A driverless floor scrubber carries its clean water low down, round its battery. Datum: centre line, the tank's rear face, and the chassis plate it stands on.

- Contents: 70 litres of water with detergent.
- Room: 600 mm wide, 404 mm high, and from the rear face 660 mm forward to a steel bulkhead.
- A battery tray 248 mm wide and 268 mm long, centred 357 mm ahead of the rear face, is loaded from above. Bulkhead gussets, 291 mm over their faces, reach 130 mm back.
- A suction hose and an exhaust duct, both about 40 mm, pass down at the rear centre; duct and cables cross forward above 315 mm.
- M6 screws from below at ±200, 60, 375 and 610 ahead; from behind at ±118, 70 and 340 up.
- A second tank rests on top with 490 N of water.
- Filling and draining from the rear.
- A strainer for the pump hangs from the tank's floor in a 54 mm hole in the chassis plate, 182 left and 325 ahead. A level switch sits in the bay's left wall, 518 ahead and 60 up.
- Fifteen more M6 screws and studs: four buffers under the second tank, at ±235, 260 and 595 ahead; two for the bracket of a 200 N gas spring, two for duct clamps, one for a drain hose clip and six for cable anchors.
- No screw may leak. 200 a year.

What is left round the battery, gussets and hoses is a horseshoe: two side rooms joined behind the battery. Rotational moulding makes that hollow in one piece of HDPE, with no seam. The wall is 6 mm and outside corners are R14.

The battery bay is 282 mm wide at its back and opens forward with 2 degrees of draft, since the wall shrinks onto that core; this also clears the gussets. A rear well, 100 mm deep, takes hose and duct. The bridge between bay and well stops at 315 mm, so duct and cables cross over it. Above that level the sides are separate rooms, and each has its own breather hole.

Brass inserts go into 25 blind holes in closed bosses, so no screw reaches the water. The drain's bore begins where the floor's rounding ends, which leaves about 8 mm of water. The contents are estimated at 70.6 litres, to be measured on the first moulding.

The part in CadQuery (millimetres):

```python
"""Clean tank. The origin is on the centre line and on the ground, 310 below the chassis plate and 460 ahead of the tank's rear face; x points left, y rearward and z up."""

import math
import cadquery as cq

TANK_FRONT, TANK_BACK, TANK_WALL, TANK_R = -192, 460, 6, 14
CORE_DRAFT = 2
BODY_HALF, CLEAN_Z, CLEAN_TOP = 290, 310, 710  # 70 litres, filled to z = 690
BAY_HALF, BAY_BACK, WELL_HALF, WELL_FRONT, SADDLE_Z = 141, 270, 86, 360, 625  # both widths at the bay's back
DIRTY_HALF = 273
PANEL_BOLTS = (118, (380, 650))
TANK_BOLTS, BUFFERS = (200, (-150, 85, 400)), (235, (-135, 200))
SUCTION_AT = (-21, 139)
OUTLET_AT = (182, 135)
FAN_TURN = 160
FAN_OUTLET = (25, -105, -48)
EXHAUST_LEGS = (35, 55)
DUCT_CLAMPS = (380, 500)
FILLER_AT = (-178, 655)
BREATHER_AT = (184, -72)
DRAIN_X = 170
DRAIN_TUBE = (38, 3)
CLEAN_CLIP = (232, 595)
CLEAN_LEVEL = (-58, 370)
STRUT_X = 160
STRUT_FOOT_Y = 275
STRUT_SCREW = (17, 22)
PILOT_D = 8.5
PILOT_DEEP = 17
HOLE_REACH = 12


def sin(angle):
    return math.sin(math.radians(angle))


def cos(angle):
    return math.cos(math.radians(angle))


def tan(angle):
    return math.tan(math.radians(angle))


def both(half):
    """A whole outline from its right half, given from the bottom up."""
    return [*half, *[(-u, v) for u, v in reversed(half)]]


def grid(us, vs):
    return [(u, v) for u in us for v in vs]


def prism(lo, hi, corners):
    """An upright prism between two heights."""
    return cq.Workplane("XY", origin=(0, 0, lo)).polyline(corners).close().extrude(hi - lo)


def pilot_body(wall=0):
    """The domed pilot hole of an insert, or the boss round it; the warm core pin gathers a little more than one wall."""
    cover = wall + 0.6 if wall else 0
    r, end = PILOT_D / 2 + cover, -PILOT_DEEP - cover
    profile = (
        cq.Workplane("XZ")
        .moveTo(0, end)
        .lineTo(0.5, end)
        .tangentArcPoint((r, end + r - 0.5), relative=False)
    )
    if wall:
        profile = profile.lineTo(r, -1.1 * wall).lineTo(r + 0.3 * wall, -0.9 * wall).lineTo(0, -0.9 * wall)
    else:
        profile = profile.lineTo(r, 0).lineTo(0, 0)
    return profile.close().revolve(360, (0, 0, 0), (0, 1, 0))


def placed(body, planes):
    """Copies of a body, one on each plane."""
    return cq.Workplane("XY").newObject([body.val().moved(plane.location) for plane in planes])


UP, DOWN, BACK = (0, 0, 1), (0, 0, -1), (0, 1, 0)


def mirrored(u, vs):
    """Spots at -u and u, for one v or several."""
    return grid((-u, u), vs if isinstance(vs, tuple) else [vs])


def seats(way, level, spots):
    """Planes that face way, at spots on a face square to y or z."""
    k = [abs(v) for v in way].index(1)
    return [cq.Plane((*spot[:k], level, *spot[k:]), (1, 0, 0), way) for spot in spots]


def bay_half(y):
    return BAY_HALF + (BAY_BACK - y) * tan(CORE_DRAFT)


def bay_side(side, y, z):
    """The plane of the battery bay's wall: its z points into the bay, its x rearward."""
    return cq.Plane(
        (side * bay_half(y), y, z),
        (-side * sin(CORE_DRAFT), cos(CORE_DRAFT), 0),
        (-side * cos(CORE_DRAFT), -sin(CORE_DRAFT), 0),
    )


def well_plan(front):
    return both([(WELL_HALF + (y - BAY_BACK) * tan(CORE_DRAFT), y) for y in (front, 600)])


def is_crease(edge):
    """Whether an edge is sharp: only the lines along the rounded flanks are smooth."""
    return abs(edge.tangentAt(0.5).y) < 0.9999 or not CLEAN_Z + 1 < edge.Center().z < CLEAN_TOP - 1


# the section across y, with its flank corners rounded
section = both([
    (BODY_HALF, CLEAN_Z), (BODY_HALF, 410), (BODY_HALF - 10, 432), (BODY_HALF - 10, 560),
    (BODY_HALF, 582), (BODY_HALF, 665), (DIRTY_HALF, CLEAN_TOP),
])
profile = cq.Sketch().polygon([*section, section[0]])
for z, radius in ((410, 40), (432, 30), (560, 30), (582, 40), (665, 60)):
    corners = cq.selectors.BoxSelector((-300, z - 1, -1), (300, z + 1, 1))
    profile = profile.reset().vertices(corners).fillet(radius)
profile.reset()

tank_plan = both([(BODY_HALF + 20, TANK_FRONT), (BODY_HALF + 20, TANK_BACK - 90), (BODY_HALF - 70, TANK_BACK)])

clean_body = (
    cq.Workplane("XZ", origin=(0, TANK_BACK, 0))
    .placeSketch(profile)
    .extrude(TANK_BACK - TANK_FRONT)
    .intersect(prism(0, 1300, tank_plan))
    .cut(prism(0, 800, both([(bay_half(y), y) for y in (-300, BAY_BACK)])))
    .cut(prism(0, 800, well_plan(WELL_FRONT)))
    .cut(prism(SADDLE_Z, 800, well_plan(0)))
    .edges()
    .filter(is_crease)
    .fillet(TANK_R)
)

DUCT_X = SUCTION_AT[0] + FAN_OUTLET[0] * cos(FAN_TURN) - (FAN_OUTLET[1] - EXHAUST_LEGS[0]) * sin(FAN_TURN)
DUCT_SEATS = seats(BACK, WELL_FRONT, grid([DUCT_X], DUCT_CLAMPS))
CLEAN_ANCHORS = [bay_side(-1, y, z) for z in (640, 675) for y in (-40, 190)] + seats(UP, SADDLE_Z, [(-66, 305), (-45, 305)])
STRUT_SEATS = seats(UP, CLEAN_TOP, [(STRUT_X + STRUT_SCREW[0], STRUT_FOOT_Y + y) for y in (-STRUT_SCREW[1], STRUT_SCREW[1])])
CLEAN_DRAIN = (DRAIN_X, CLEAN_Z + TANK_R + DRAIN_TUBE[0] / 2 - DRAIN_TUBE[1])
# on the bevelled rear corner
CLIP_SEAT = cq.Plane((CLEAN_CLIP[0], TANK_BACK + BODY_HALF - 70 - CLEAN_CLIP[0], CLEAN_CLIP[1]), (-1, 1, 0), (1, 1, 0))
CLEAN_INSERTS = (seats(DOWN, CLEAN_Z, mirrored(*TANK_BOLTS)) + seats(UP, CLEAN_TOP, mirrored(*BUFFERS)) + seats(BACK, TANK_BACK, mirrored(*PANEL_BOLTS))
                 + STRUT_SEATS + CLEAN_ANCHORS + DUCT_SEATS + [CLIP_SEAT])
BREATHER_SEATS = seats(UP, CLEAN_TOP, mirrored(*BREATHER_AT))  # one for each side: above the saddle they are separate rooms
CLEAN_HOLES = {21: seats(DOWN, CLEAN_Z, [OUTLET_AT]) + [bay_side(1, *CLEAN_LEVEL)] + BREATHER_SEATS,  # 21: for G1/2 bosses
               50: seats(BACK, TANK_BACK, [FILLER_AT]), DRAIN_TUBE[0]: seats(BACK, TANK_BACK, [CLEAN_DRAIN])}

# the hollow moulding, with closed bosses round the pilot holes of its inserts
tank = (
    clean_body.solids()
    .shell(-TANK_WALL)
    .union(placed(pilot_body(TANK_WALL), CLEAN_INSERTS))
    .cut(placed(pilot_body(), CLEAN_INSERTS))
)
for d, planes in CLEAN_HOLES.items():
    for plane in planes:
        tank = tank.cut(cq.Workplane(plane).circle(d / 2).extrude(HOLE_REACH, both=True))

result = tank
```
